- What it does: closes the space round an encoder's glass disc against dust, and holds the circuit board in the right place above it.
- Datum: the encoder housing's deck, z = 0, on the axis.
- Housing: a rim 1 mm high centres the part, 57.2 mm inside. Two M2.5 threads lie opposite each other, 23.5 mm from the axis.
- Disc: 26 mm across, turning, with its upper face at z = 4.35.
- Board: 54 mm across, 1.6 thick, with 2.7 mm holes over the two threads. A reading chip, 0.9 mm high, hangs under it and needs 1.75 mm of air to the disc.
- The chip bears 0.4 mm of misplacement sideways.
- Conditions: about 115 °C, 3,000 rpm. Make 4,000 a year.

The height follows from the chip: 4.35 + 1.75 + 0.9 = 7 mm from deck to board. One moulded ring sets that height, centres the board and closes the gap all round. PBT with 30 % glass keeps its size at 115 °C.

The ring is 57 mm outside, with a wall of 2.4 mm under the board's edge. A lip 1.6 mm high rises round the board, level with its top. Its bore of 54.4 mm leaves the board 0.2 mm a side. That and 0.2 mm at the housing's rim only guide the board; its screws, in 2.7 mm holes, then hold it within 0.1 mm, inside the 0.4 that the chip bears.

Two bosses inside the wall carry the screws, so that these clamp the board on solid material. They end 20.7 mm from the axis, well clear of the disc. The walls taper by 1° from the board's seat, where the mould parts.

The model, in CadQuery:

```python
"""Dust ring. It shuts the disc in, and centres the main board over it."""

import math
import cadquery as cq

CLEAR = {2.5: 2.7, 3: 3.4, 4: 4.5, 6: 6.6, 8: 9}
HOLDER_OD, HOLDER_WALL, HOLDER_H, HOLDER_LIP = 57, 2.4, 7, 1.6
HOLDER_SCREW_R, HOLDER_BOSS_D = 23.5, 5.6  # 2 x M2.5
MAIN_BOARD_D = 54


def lean(depth, angle):
    """How far a drafted face moves over that depth."""
    return depth * math.tan(math.radians(angle))


def section(corners):
    """Half the section of a round piece, as (radius, z) corners."""
    return cq.Workplane("XZ").polyline(corners).close()


HOLDER_SCREWS = [(HOLDER_SCREW_R, 0), (-HOLDER_SCREW_R, 0)]


def dust_ring_pins():
    """The core pins of the two screw holes."""
    return (
        cq.Workplane("XY")
        .pushPoints(HOLDER_SCREWS)
        .circle(CLEAR[2.5] / 2 + lean(HOLDER_H, 0.6))
        .extrude(HOLDER_H, taper=0.6)
    )


outer, inner, board, slope = HOLDER_OD / 2, HOLDER_OD / 2 - HOLDER_WALL, MAIN_BOARD_D / 2 + 0.2, lean(HOLDER_H, 1)

ring = section([
    (inner + slope, 0),
    (outer - slope - 0.3, 0),
    (outer - slope, 0.3),
    (outer, HOLDER_H),
    (outer, HOLDER_H + HOLDER_LIP),
    (board, HOLDER_H + HOLDER_LIP),
    (board, HOLDER_H),
    (inner, HOLDER_H),
]).revolve(360, (0, 0, 0), (0, 1, 0))

# screw bosses, drafted downwards from the board's seat
boss = (
    cq.Sketch()
    .rect(HOLDER_BOSS_D + 2, HOLDER_BOSS_D)
    .vertices()
    .fillet(HOLDER_BOSS_D / 2 - 0.3)
)
bosses = (
    cq.Workplane(cq.Plane((0, 0, HOLDER_H), (1, 0, 0), (0, 0, -1)))
    .pushPoints([(HOLDER_SCREW_R + 1, 0), (-HOLDER_SCREW_R - 1, 0)])
    .placeSketch(boss)
    .extrude(HOLDER_H, taper=1)
    .intersect(cq.Workplane("XY").circle(board).extrude(HOLDER_H))
)

result = ring.union(bosses).cut(dust_ring_pins())
```
